The rear of a surveying telescope needs a carrier for its focusing lens, cross-hair and eyepiece on one line. Distances run backward from the tilt axis. The telescope body has a 44 mm bore with its face at 52 mm, and three M2.5 threads on a 51 mm circle, one of them at the top; a prism ends at 10 mm. The lens slide is 17.97 mm across and 24 long, and moves 5 mm either way from 29 mm. A 5.95 mm arm leads from its middle down to a screw 16.2 mm below the line, whose 10 mm motor fills 42 to 54 mm. An M3 spring plunger presses on the slide from above, at 29 mm. The cross-hair's mount, 20 mm across from 50 to 67 mm, must be adjustable sideways. The eyepiece has an M22 x 0.75 thread, an O-ring for a 23.2 mm bore, and a 2 mm stop screw 5.75 mm inside the end at 80 mm. 1,500 a year.

Lens, cross-hair and eyepiece must share an axis, so their bores are turned in one piece of 6061, anodised.

At the front an 18 mm bore guides the slide with 0.03 mm of play, in a tube with 2 mm walls that starts at 11.5 mm, clear of the prism. A 6 mm slot, open at the front, lets the arm through. Its round end at 37 mm stops the arm after 5 mm of travel. The plunger's hole lies opposite, so it beds the slide on the slot's two edges.

A 43.97 mm shoulder centres the tube in the body, and a 58 mm flange takes the screws, with a blind hole for the motor beside the bore. The cross-hair's room is 20.8 mm wide; four M3 screws at 62 mm shift the mount by up to 0.4. Behind it follow the M22 thread, the 23.2 mm sealing bore and the stop's hole.

The part in CadQuery (millimetres):

```python
"""Focus tube. z runs backward from the tilt axis, and y points up."""

import math
import cadquery as cq

FOCUS_TRAVEL = 5  # each way from the middle
CLEAR = {2: 2.4, 2.2: 2.6, 2.5: 2.9, 2.9: 3.4, 3: 3.4, 4: 4.5}  # clearance holes


def polar(radius, angle):
    return radius * math.cos(math.radians(angle)), radius * math.sin(math.radians(angle))


SCOPE_BACK = 52
EYE_TRAVEL = 0.75
EYE_STOP_D = 2
EYE_TIP = -10.2
EYE_STOP_AT = -5.75
EYE_GROOVE = (EYE_STOP_AT - EYE_STOP_D / 2 - EYE_TRAVEL, EYE_STOP_AT + EYE_STOP_D / 2 + EYE_TRAVEL)
EYE_THREAD_END = EYE_TIP - EYE_TRAVEL - 0.25
GLAND = 1.2


def eyepiece_seat(d, end):
    return [(d + GLAND + 0.5, end), (d + GLAND, end - 0.5), (d + GLAND, end + EYE_GROOVE[0] + EYE_TRAVEL), (d, end + EYE_GROOVE[0] + EYE_TRAVEL), (d, end + EYE_THREAD_END), (d - 0.8, end + EYE_THREAD_END)]


def radial(angle):
    """The plane whose normal points away from the z axis; v runs along that axis."""
    return cq.Plane(origin=(0, 0, 0), xDir=(*polar(1, angle + 90), 0), normal=(*polar(1, angle), 0))


def radial_hole(d, start, end, angle, height):
    """A cutter that runs outward from the z axis between two radii."""
    return cq.Workplane(radial(angle)).workplane(offset=start).moveTo(0, height).circle(d / 2).extrude(end - start)


RETICLE_WAYS, STOP_WAY = (45, 135, 225, 315), 180  # the stop screw comes from below, at STOP_WAY + 90
FOCUS_SEAT_D = 44
FOCUS_SCREWS_R = 25.5
FOCUS_Y = 29
FOCUS_BORE = 18
FOCUS_SCREW_R, FOCUS_MOTOR_D, FOCUS_MOTOR_Y = 16.2, 10, (42, 54)
FOCUS_SEAT, EYEPIECE_Y, EYEPIECE_THREAD = 54.5, 80, 22  # M22 x 0.75
GUIDE_Y = (11.5, 47.5)  # a spring plunger beds the slide on the two edges of its slot with 2 N, eight times its weight
RETICLE_MOUNT, RETICLE_ROOM, RETICLE_SCREW_Y = (20, 50, 67), 20.8, 62  # four screws collimate the cross-hair
FOCUS_TUBE = [(FOCUS_BORE + 0.6, GUIDE_Y[0]), (21, GUIDE_Y[0]), (22, GUIDE_Y[0] + 0.5), (22, 45), (FOCUS_SEAT_D - 1.03, 45), (FOCUS_SEAT_D - 0.03, 45.5), (FOCUS_SEAT_D - 0.03, SCOPE_BACK), (58, SCOPE_BACK), (58, 55.5),
              (44, 58), (30, 58), (30, EYEPIECE_Y), *eyepiece_seat(EYEPIECE_THREAD, EYEPIECE_Y), (EYEPIECE_THREAD - 0.8, RETICLE_MOUNT[2] - 1), (RETICLE_ROOM, RETICLE_MOUNT[2] - 1), (RETICLE_ROOM, RETICLE_MOUNT[1]),
              (12, RETICLE_MOUNT[1]), (12, GUIDE_Y[1]), (FOCUS_BORE, GUIDE_Y[1]), (FOCUS_BORE, GUIDE_Y[0] + 0.3)]
FOCUS_SLOT = (GUIDE_Y[0] - 5, FOCUS_Y + FOCUS_TRAVEL)  # centres of the round ends
FOCUS_SLOT_W = 6

# (diameter, height) profile about the z axis
piece = (
    cq.Workplane("XZ")
    .polyline([(d / 2, h) for d, h in FOCUS_TUBE])
    .close()
    .revolve(360, (0, 0, 0), (0, 1, 0))
)

slot = (
    cq.Workplane("XZ")
    .workplane(offset=5)
    .center(0, sum(FOCUS_SLOT) / 2)
    .slot2D(FOCUS_SLOT[1] - FOCUS_SLOT[0] + FOCUS_SLOT_W, FOCUS_SLOT_W, 90)
    .extrude(8)
)
motor = (
    cq.Workplane("XY")
    .workplane(offset=44)
    .moveTo(0, -FOCUS_SCREW_R)
    .circle(FOCUS_MOTOR_D / 2)
    .extrude(FOCUS_MOTOR_Y[1] - 44)
)
piece = piece.cut(slot).cut(motor)

# flange screws and their head recesses
for d, start in ((CLEAR[2.5], 50), (5, FOCUS_SEAT)):
    piece = piece.cut(
        cq.Workplane("XY")
        .workplane(offset=start)
        .polarArray(FOCUS_SCREWS_R, 90, 360, 3)
        .circle(d / 2)
        .extrude(60 - start)
    )

piece = piece.cut(radial_hole(3, 5, 13, 90, FOCUS_Y))
for way in RETICLE_WAYS:
    piece = piece.cut(radial_hole(3, 8, 16, way, RETICLE_SCREW_Y))
piece = piece.cut(radial_hole(EYE_STOP_D, 8, 16, STOP_WAY + 90, EYEPIECE_Y + EYE_STOP_AT))

result = piece
```
